Between a pool robot's drive pulley and its middle brush sits one idler gear, 30,000 a year. The pulley has 20 teeth and the brush's pinion 9, both of module 3 with a 25° pressure angle and stub teeth; their axes lie 61.5 mm above and 45 mm below the idler's. The gear runs at 67 rpm, wet and sandy, on a fixed post that stands 25 mm out from the chassis wall and tapers from 12.0 to 11.5 mm; a thrust collar, 15 to 18 mm across, rises 2.7 mm from the wall, a retaining disc closes the post's end, the pulley's teeth begin 1 mm from the wall and the pinion's fill 1 to 7 mm. If the brush jams, the motor's 6 N m puts 200 N on a tooth.

The two distances fix the count: 3 × (20 + 21)/2 = 61.5 and 3 × (21 + 9)/2 = 45, so the gear has 21 teeth. Acetal runs wet without grease and moulds to shape with its teeth.

The hard case is the jam, where the pinion covers only 6 mm of tooth. With a form factor near 0.4, the root sees 200/(6 × 3 × 0.4) = 28 MPa, about half of acetal's strength.

The teeth are 20 mm wide. A 2.5 mm web near the wall joins rim and hub, and ten ribs, 1.8 mm thick, back the rim. The teeth are the thickest spots, 4.4 mm at the pitch line and about 6 mm at the root, and can sink or hold voids: the first mouldings must be measured and sawn through, and the holding pressure and time set by what they show. Holding helps only until the thinner web freezes; if sunk flanks or voids remain, the web must grow to about 4.5 mm, away from the wall, and be gated there, so that it feeds the teeth for longer. The web is set back 2 mm so that the thrust collar fits inside it.

The hub is longer than the teeth and bears on nearly 22 mm of post. Its bore tapers with the post, which keeps the clearance at about 0.4 mm a side all along.

The part in FreeCAD (millimetres):

```python
"""Idler gear. Its axis is z; the chassis wall lies at z = 155 and the post's end at z = 180."""

import FreeCAD as App
import Part
from FreeCAD import Vector
from math import acos, cos, degrees, pi, radians, sin, tan

DRAFT = 0.6
WALL = 2.5
PLAY = 0.3
MODULE, PRESSURE_ANGLE, ADDENDUM, DEDENDUM, BACKLASH = 3, 25, 0.8, 1.1, 0.3  # stub teeth
IDLER_TEETH = 21
GEAR_X = 156
IDLER_POST_D = 12
IDLER_POST_X = 180


def slope(length, draft=DRAFT):
    return abs(length) * tan(radians(draft))


def polar(r, angle):
    return r * cos(radians(angle)), r * sin(radians(angle))


def box(u0, u1, v0, v1):
    corners = [(u0, v0), (u1, v0), (u1, v1), (u0, v1)]
    return [[a, b] for a, b in zip(corners, corners[1:] + corners[:1])]


def teeth(count, thin=0):
    """Involute teeth, one of them on the u axis, each face set in by thin."""
    pitch_r = MODULE * count / 2
    base_r, root_r, tip_r = pitch_r * cos(radians(PRESSURE_ANGLE)), pitch_r - DEDENDUM * MODULE - thin, pitch_r + ADDENDUM * MODULE - thin
    involute = lambda r: tan(acos(base_r / r)) - acos(base_r / r)
    half = lambda r: degrees((pi * MODULE / 4 - BACKLASH / 2 - thin) / pitch_r + involute(pitch_r) - involute(max(r, base_r)))
    radii, runs = (max(base_r, root_r + 0.6), pitch_r, tip_r), []
    for k in range(count):
        a = 360 * k / count
        up, down = ([polar(r, a + side * half(r)) for r in radii] for side in (-1, 1))
        foot = half(root_r) + degrees(0.3 / root_r)
        start, end, following = (polar(root_r, a + b) for b in (-foot, foot, 360 / count - foot))
        runs += [[start, up[0]], up, [up[2], polar(tip_r, a), down[2]], down[::-1], [down[0], end], [end, following]]
    return runs


def edge(run):
    if len(run) == 2:
        return Part.LineSegment(*run).toShape()
    return Part.Arc(*run).toShape()


def lofted(lower, root, upper, tip):
    """A solid along z, ruled between two outlines of lines and arcs."""
    lower = [[Vector(x, y, root) for x, y in run] for run in lower]
    upper = [[Vector(x, y, tip) for x, y in run] for run in upper]
    faces = [Part.Face(Part.Wire([edge(run) for run in ring])) for ring in (lower, upper)]
    for a, b in zip(lower, upper):
        flat = False
        if len(a) == 2:
            normal = (a[1] - a[0]).cross(b[0] - a[0])
            normal.normalize()
            flat = abs(normal.dot(b[1] - a[0])) < 1e-8
        if flat:
            faces.append(Part.Face(Part.makePolygon([a[0], a[1], b[1], b[0], a[0]])))
        else:
            faces += Part.makeLoft([Part.Wire([edge(a)]), Part.Wire([edge(b)])], False, True).Faces
    skin = Part.makeCompound(faces)
    skin.sewShape()
    return Part.makeSolid(skin.Shells[0])


def peg(d, root, tip):
    """A boss or core pin that narrows from root to tip."""
    direction = Vector(0, 0, 1 if tip > root else -1)
    return Part.makeCone(d / 2, d / 2 - slope(tip - root), abs(tip - root), Vector(0, 0, root), direction)


def toothed_rim(count, root, tip):
    return lofted(teeth(count), root, teeth(count, slope(tip - root, 0.55)), tip)


def rim_room(count):
    return MODULE * (count / 2 - DEDENDUM) - 2


def spokes(count, r0, r1, root, tip):
    s = slope(tip - root)
    spoke = lofted(box(r0, r1, -0.9, 0.9), root, box(r0 + s, r1 - s, -0.9 + s, 0.9 - s), tip)
    return [spoke.rotated(Vector(0, 0, 0), Vector(0, 0, 1), 360 * k / count) for k in range(count)]


def make_idler_gear():
    room, end, web = rim_room(IDLER_TEETH) + 0.4, GEAR_X + 20, GEAR_X + 2
    gear = toothed_rim(IDLER_TEETH, GEAR_X, end)
    gear = gear.cut(peg(2 * room, GEAR_X, web)).cut(peg(2 * room, end, web + WALL))
    hub = peg(IDLER_POST_D + 5.5, web + WALL, IDLER_POST_X - PLAY)
    gear = gear.fuse([hub, *spokes(10, IDLER_POST_D / 2 + 1.5, room + 0.5, web + WALL, end - 1)])
    return gear.cut(peg(IDLER_POST_D + 0.7, web, IDLER_POST_X))


result = make_idler_gear()
Part.show(result)
```
